Cables run through the hollow metal spindle of a robot's turning joint and twist there all day. They need a lining.

- Spindle: bore 18 mm, 107 mm long, with machined edges at both ends.
- The joint turns 45° each way and stops at 50°.
- Up to five leads of 2 to 3.5 mm pass together. They are drawn through with their plugs on; the widest plug is 12.8 mm across its corners.
- The lining stays with the spindle and must not creep out.
- Two joints per robot, so 40 a year.

Twisting leads wear where they cross a metal edge, so the lining has to cover the ends as well as the bore. A plain plastic tube does that. ABS tube isn't stocked at 17.7 mm outside with a 1 mm wall, so I bore 20 mm ABS rod to 15.7 mm, turn the outside on a mandrel, cut it to length and tumble it to take off the burr.

The length is 109 mm, so 1 mm stands out at each end and the leads never touch the spindle's rims. The outside is 17.7 mm, which leaves 0.15 mm all round for adhesive. A 1 mm wall keeps a bore of 15.7 mm, and the 12.8 mm plug passes if it is drawn through first. A thicker wall would only take away space for the leads.

The model, in CadQuery:

```python
"""Cable sleeve. Lines a spindle's bore, where the cables twist."""

import cadquery as cq

SPINDLE_FACE = -84
SPINDLE_END = 21
PILOT_H = 2
SLEEVE_D = 17.7
SLEEVE_WALL = 1
SLEEVE_ENDS = (SPINDLE_FACE - PILOT_H - 1, SPINDLE_END + 1)

sleeve = (
    cq.Workplane("XY")
    .workplane(offset=SLEEVE_ENDS[0])
    .circle(SLEEVE_D / 2)
    .circle(SLEEVE_D / 2 - SLEEVE_WALL)
    .extrude(SLEEVE_ENDS[1] - SLEEVE_ENDS[0])
)

result = sleeve
```
